Above the measuring cell of a grain tester, a hopper holds the sample on two closed doors and must empty fully when they fall open. Take the doors' top face as zero, on the centre line. The doors open to a gap of about 60 mm, over a cell mouth of 67 x 70 mm lying 74 mm below. A steel deck has its top at 69 mm, with a round hole of 55 mm radius and four M3 nuts at 60.5 mm radius. A loose funnel of 50 mm outer radius comes down to 70 mm. A 12 mm shaft runs past one side, its axis 48 mm out and 28 mm up. Up to 7.5 N of dry, dusty grain rests above the doors. 2,000 a year.

Grain must not hang up, so the walls are steep and smooth: the outlet is 60 mm square, close to the doors' gap, and blends into a round top of 52 mm radius, leaning no more than 20 degrees from upright. The round top takes the funnel's neck with about 1.5 mm to spare. The lean also decides whether the shaft clears; the wall passes it by about 2.5 mm.

Injection moulding in antistatic ABS gives this square-to-round shape in one piece without seams for grain to catch on. Everything widens upwards, with 2 degrees in the 10 mm throat, so the core pulls straight out. Walls are 2.5 mm. A flange of 65 mm radius lies on the deck with four screw holes, and the hopper drops in from above. The top section's corner radius is only 0.5 mm less than its half width, so at the deck's top face the wall reaches 54.4 mm on the diagonals and clears the hole of 55 mm radius by 0.6 mm. With a corner radius 2 mm less than the half width, the wall would reach 55.0 mm there, have no play, and could jam before the flange lies flat. The outlet ends 1 mm above the doors, so they swing without rubbing.

The model, in FreeCAD:

```python
"""Hopper."""

import math
import FreeCAD as App
import Part
from FreeCAD import Vector

TOP_Z = 441
THIN = 2.5
M3_HOLE = 3.4
DOOR_Z = 372
DOOR_GAP = 1
OUTLET, THROAT_H, HOPPER_R, FLANGE_R, HOPPER_SCREW_R = 60, 10, 52, 65, 60.5


def slope(angle):
    return math.tan(math.radians(angle))


def rounded_square(half, radius, z):
    flat = half - radius
    mid = flat + radius * math.sqrt(0.5)
    edges = []
    for i in range(4):
        turn = App.Rotation(Vector(0, 0, 1), 90 * i)
        corners = [(half, -flat), (half, flat), (mid, mid), (flat, half)]
        a, b, c, d = [turn.multVec(Vector(x, y, z)) for x, y in corners]
        edges += [Part.LineSegment(a, b).toShape(), Part.Arc(b, c, d).toShape()]
    return Part.Wire(edges)


def hopper_form(inset):
    """The hopper's outside, or what lies inset within it. Its origin is the middle of the outlet."""
    top, half, radius = TOP_Z + THIN - DOOR_Z - DOOR_GAP, OUTLET / 2 + THIN - inset, HOPPER_R + THIN + 0.2 - inset * 1.08
    sections = [rounded_square(half + z * slope(2), 8 + z * slope(2) - inset, z) for z in (0, THROAT_H)]
    sections.append(rounded_square(radius, radius - 0.5, top))  # so nearly round that its diagonals clear the deck's hole
    return Part.makeLoft(sections, True, True)


top = TOP_Z + THIN - DOOR_Z - DOOR_GAP
flange = Part.makeCylinder(FLANGE_R, THIN, Vector(0, 0, top - THIN))
for x, y in ((1, 0), (0, 1), (-1, 0), (0, -1)):
    position = Vector(x * HOPPER_SCREW_R, y * HOPPER_SCREW_R, top - THIN - 1)
    flange = flange.cut(Part.makeCylinder(M3_HOLE / 2, THIN + 2, position))
hopper = hopper_form(0).fuse(flange).cut(hopper_form(THIN)).removeSplitter()

result = hopper
Part.show(result)
```
